The front of a robot vacuum rests on one swivelling caster, and this is its roller. Datum: the axle's centre, 10 mm above the floor.

The axle is a fixed stainless pin, 3 mm across. The fork's cheeks stand at least 16.8 mm apart, its roof is 12.5 mm above the axle, and a crossbar passes 11.6 mm ahead of it. On the swivel axis the stem's head, 6.6 mm across, hangs 1.3 mm below the roof. The swivel axis is 6 mm ahead of the axle, and the caster often turns about it while the robot spins on the spot.

The steady load is about 4 N; set down nose first, the robot puts its whole 33 N here. It runs at 0.28 m/s, some 265 rpm, over hard floors that it must not mark, and over carpet, among grit and hair. It gets no grease. Quantity: 300,000 a year.

Running dry on a steel pin calls for acetal, which is slippery and wears well; injection moulding gives bore and tread together.

The axle height fixes the diameter at 20 mm. The tread is 15.2 mm wide, to spread the load on carpet, and crowned: it falls 1.2 mm in radius toward each edge. On a hard floor it therefore touches near its middle and scrubs little as the caster swivels.

A solid roller would sink as it cools, so both sides are cored, leaving a 2 mm web between rim and hub. The crown's fall adds to the rim's thickness in the middle, since a core that draws can't follow it. With a fall of 2 mm, a rim 1.6 mm thick at its edges would be 3.8 mm at the crown, nearly twice the web, and the tread could still sink or hold voids just where it runs. With 1.2 mm, and wider cores, the rim is 1.2 to 2.6 mm thick. A still flatter crown would bring the tread's corners too near the wall of the caster's well, 17.5 mm from the swivel axis: with a fall of 0.8 mm they would pass it by 0.5 mm as the caster turns, and grit and play would use that up. Now they pass it by 0.9 mm. The hub is 16 mm long, 0.4 mm clear of each cheek, and stands 0.4 mm proud of the rim on each side, so only the small hub can rub the fork.

The mould parts at the crown. The bore opens from 3.16 mm in the middle to 3.32 mm at the ends, which lets both core pins draw and leaves the 3 mm pin free.

CAD program (FreeCAD, mm):

```python
"""Caster roller. The origin is the axle's centre; z runs along the axle, which lies level in the robot."""

import FreeCAD as App
import Part
from FreeCAD import Vector

CASTER_D = 20
CASTER_W = 16

r, w = CASTER_D / 2, CASTER_W / 2
crown = Part.Arc(Vector(r - 1.2, 0, -w + 0.4), Vector(r, 0, 0), Vector(r - 1.2, 0, w - 0.4)).toShape()  # a deeper crown would thicken the rim
points = [(r - 1.2, w - 0.4), (r - 2.4, w - 0.4), (r - 2.6, 1), (3.7, 1), (3.5, w), (1.66, w), (1.58, 0), (1.66, -w), (3.5, -w), (3.7, -1), (r - 2.6, -1), (r - 2.4, -w + 0.4), (r - 1.2, -w + 0.4)]
outline = Part.makePolygon([Vector(x, 0, z) for x, z in points])
profile = Part.Face(Part.Wire([crown] + outline.Edges))
roller = profile.revolve(Vector(0, 0, 0), Vector(0, 0, 1), 360)

result = roller
Part.show(result)
```
